The carriage of our outdoor axis hangs a plate down each side of its beam. One design, turned round, must do for both sides: 400 a year.

Datum: middle of the plate's top edge, at its inner face.

- Top plate above: M4 screws at x ±28, ±81.5, ±120.5 and 4 mm dowels at ±45, all 5 mm out from the inner face.
- Four rollers, diameter 35, inner ring 18.5, bore 12, width 10, mid-width 9.5 mm inside the inner face. Two fixed, with loose spacers 4.5 thick: x ±103.5, 47.2 down, 625 N upward each. Two on eccentric pins, whose holes are at x ±59.5, 44.9 down, 375 N downward each. Pins have 13.5 mm shanks and heads 15 x 3.5, which may not stand out.
- The beam's ledge, 17.5 to 28.5 down, and its foot, from 63.5 down, pass 1 mm inside the inner face; between them the beam stands back 18 mm. Other rollers come within 0.2 mm of the inner face, 4.5 to 14.5 down.
- Wipers on both ends: M2.5, 3.5 out, 31 and 57 down.
- Frame clamps begin 72 mm down.

The plate carries rollers that hold the carriage both down and up, and it must be its own opposite number. All holes are therefore symmetrical about the middle. It is milled from 6061-T6, 250 x 65 x 11 mm and 15.5 mm thick over the bosses, which sets the stock, and anodised; at 65 mm it ends 7 mm above the clamps.

The rollers stand inside the plate, so their upward load tips it about its relieved inner edge. Each of the six M4 screws then takes 1,250 x 10.5 / (4 x 6) = 550 N.

Recesses 4.5 mm deep sink the pin heads by 1 mm. The outer two holes have 6.5 mm of land for pressed pins. The inner two get bosses 4.5 mm high, because an eccentric pin has to turn in its hole without tilting. Their set screws come up from the lower edge, where a key reaches them with the carriage on the beam.

The neighbouring rollers would all but rub, so the inner face is relieved by 1 mm over the top 16 mm.

The model, in FreeCAD:

```python
"""Carriage side plate. The one at +Y; the other is the same piece turned round.

X runs along the plate, Y outward, Z up. The brief's datum lies at (0, 58, 83).
"""

import math
import FreeCAD as App
import Part
from FreeCAD import Vector

PITCH = {2.5: 0.45, 3: 0.5, 4: 0.7, 5: 0.8, 6: 1}
CORE = {2.5: 2.05, 3: 2.5, 4: 3.3, 5: 4.2, 6: 5}
LEAD_IN = 0.4
FOOT_Z = 19.5
LEDGE_Z0 = 54.5
PEG_DEPTH = 7
STRIP_LIP = 1
STRIP_PLAY = 0.2
TRACK_DEPTH = STRIP_LIP + STRIP_PLAY
CAR_HALF = 125
CAR_Y = 69
CAR_TOP, CAR_BOTTOM, CAR_T = 94, 18, 11
CAR_SEAM, CHEEK_Y = CAR_TOP - CAR_T, CAR_Y - CAR_T
EDGE_SCREW_X, EDGE_SCREW_Y, EDGE_THREAD = (28, 81.5, 120.5), 63, 11.5
CAR_PEG_X = 45
PEG_D = 4
CHEEK_RELIEF_L, CHEEK_RELIEF_H, CHEEK_RELIEF_R, CHEEK_RELIEF_DEPTH = 232, 16, 6, 1  # clears the top rollers
WIPER_THREAD = 6
WIPER_SIDE_SCREWS = [(61.5, 26), (61.5, 52)]
ROLLER_D = 35
PIN_X_IN, PIN_X_OUT = 59.5, 103.5
RECESS_D = 21
RECESS_DEPTH = 4.5
SHANK_D = 13.5
PIN_HOLE_EDGE = 0.3
SPACER_D = 17
SPACER_T = 4.5
BOSS_D = 21
BOSS_STEP = 0.5
THROW, THROW_SET = 0.5, 10  # eccentricity, and the angle at which the roller touches
LAND = CAR_T - RECESS_DEPTH
SIDE_SEAT = CAR_Y - RECESS_DEPTH
LIFT, REACH = THROW * math.sin(math.radians(THROW_SET)), ROLLER_D / 2 - TRACK_DEPTH
FIXED_Z = FOOT_Z + REACH
THROWN_Z = LEDGE_Z0 - REACH - LIFT
NY = Vector(0, -1, 0)
PZ = Vector(0, 0, 1)
NZ = Vector(0, 0, -1)
BOTH = (-1, 1)


def both(*values):
    return sorted(s * v for v in values for s in BOTH)


def edge_screws(z, sides=BOTH):
    return [Vector(x, s * EDGE_SCREW_Y, z) for s in sides for x in both(*EDGE_SCREW_X)[::s]]


def car_pegs(z, sides=BOTH):
    return [Vector(x, s * EDGE_SCREW_Y, z) for s in sides for x in both(CAR_PEG_X)]


def side_pins(y):
    return [Vector(x, y, FIXED_Z if abs(x) == PIN_X_OUT else THROWN_Z) for x in both(PIN_X_IN, PIN_X_OUT)]


def wiper_screws(x, spots, sides=BOTH):
    return [Vector(x, s * y, z) for s in sides for y, z in spots]


SIDE_BOSSES = side_pins(CHEEK_Y)[1:3]
SIDE_GRUBS = [Vector(x, CHEEK_Y + LAND / 2, CAR_BOTTOM) for x in both(PIN_X_IN)]
SIDE_GRUB_DEPTH = THROWN_Z - CAR_BOTTOM


def drilled(shape, points, way, d, depth):
    return shape.cut([Part.makeCylinder(d / 2, depth, p, way) for p in points])


def reamed(shape, points, way, d, depth, edge=LEAD_IN):
    """A fitting hole with a lead-in."""
    shape = drilled(shape, points, way, d, depth)
    return shape.cut([Part.makeCone(d / 2 + edge, d / 2, edge, p, way) for p in points])


def tapped(shape, points, way, size, depth):
    """The thread, and the tap drill three pitches deeper."""
    shape = drilled(shape, points, way, size, depth)
    return drilled(shape, points, way, CORE[size], depth + 3 * PITCH[size])


def pin_bosses(shape, points, way):
    """The tip touches only the roller's inner ring."""
    for p in points:
        shape = shape.fuse(Part.makeCylinder(BOSS_D / 2, SPACER_T - BOSS_STEP, p, way))
        shape = shape.fuse(Part.makeCylinder(SPACER_D / 2, SPACER_T, p, way))
    return shape.removeSplitter()


plate = Part.makeBox(2 * CAR_HALF, CAR_T, CAR_SEAM - CAR_BOTTOM, Vector(-CAR_HALF, CHEEK_Y, CAR_BOTTOM))
plate = pin_bosses(plate, SIDE_BOSSES, NY)
plate = drilled(plate, side_pins(CAR_Y), NY, RECESS_D, RECESS_DEPTH)
plate = reamed(plate, side_pins(SIDE_SEAT), NY, SHANK_D, LAND + SPACER_T, PIN_HOLE_EDGE)

relief = Part.makeBox(
    CHEEK_RELIEF_L, CHEEK_RELIEF_DEPTH, 2 * CHEEK_RELIEF_H,
    Vector(-CHEEK_RELIEF_L / 2, CHEEK_Y, CAR_SEAM - CHEEK_RELIEF_H),
)
corners = [e for e in relief.Edges if e.BoundBox.YLength > CHEEK_RELIEF_DEPTH / 2]
plate = plate.cut(relief.makeFillet(CHEEK_RELIEF_R, corners))

plate = tapped(plate, edge_screws(CAR_SEAM, [1]), NZ, 4, EDGE_THREAD)
plate = reamed(plate, car_pegs(CAR_SEAM, [1]), NZ, PEG_D, PEG_DEPTH)
plate = drilled(plate, SIDE_GRUBS, PZ, 4, SIDE_GRUB_DEPTH)
for s in BOTH:
    plate = tapped(plate, wiper_screws(s * CAR_HALF, WIPER_SIDE_SCREWS, [1]), Vector(-s, 0, 0), 2.5, WIPER_THREAD)

result = plate.removeSplitter()
Part.show(result)
```
